- If the shaft seal of a pool pump drips, this part keeps the water from creeping along the shaft into the motor.
- Shaft: 12 mm, plain, level, turning at 2,850 rpm.
- The shaft leaves the pump through a 14 mm hole in its back wall. The motor's face is 11 mm behind that wall, and this part works between the two.
- It must turn with the shaft, stay where it is put and touch neither face.
- Drips are pool water with chlorine, up to 35 °C.
- 30,000 a year.

A rubber disc that grips the shaft does this without a groove or a screw. I die cut it from 3 mm EPDM sheet, which stands chlorinated water.

The bore is 11.6 mm, so the rubber is stretched by about 3% on the 12 mm shaft. That holds it in place and closes the path along the shaft.

The outside is 30 mm, so the disc stands 8 mm proud of the wall's hole all round and meets whatever comes out. At 2,850 rpm its rim sees ω²r = 298² × 0.015 = 1,330 m/s², about 135 times gravity, and a drop is thrown off before it can cross.

Set in the middle of the 11 mm space, it has 4 mm free on each side.

The part in FreeCAD (millimetres):

```python
"""Slinger."""

import FreeCAD as App
import Part
from FreeCAD import Vector

THIN = 3
SHAFT_D = 12

SLINGER = (SHAFT_D - 0.4, 30)

bore, d = SLINGER
disc = Part.makeCylinder(d / 2, THIN)
result = disc.cut(Part.makeCylinder(bore / 2, THIN))
Part.show(result)
```
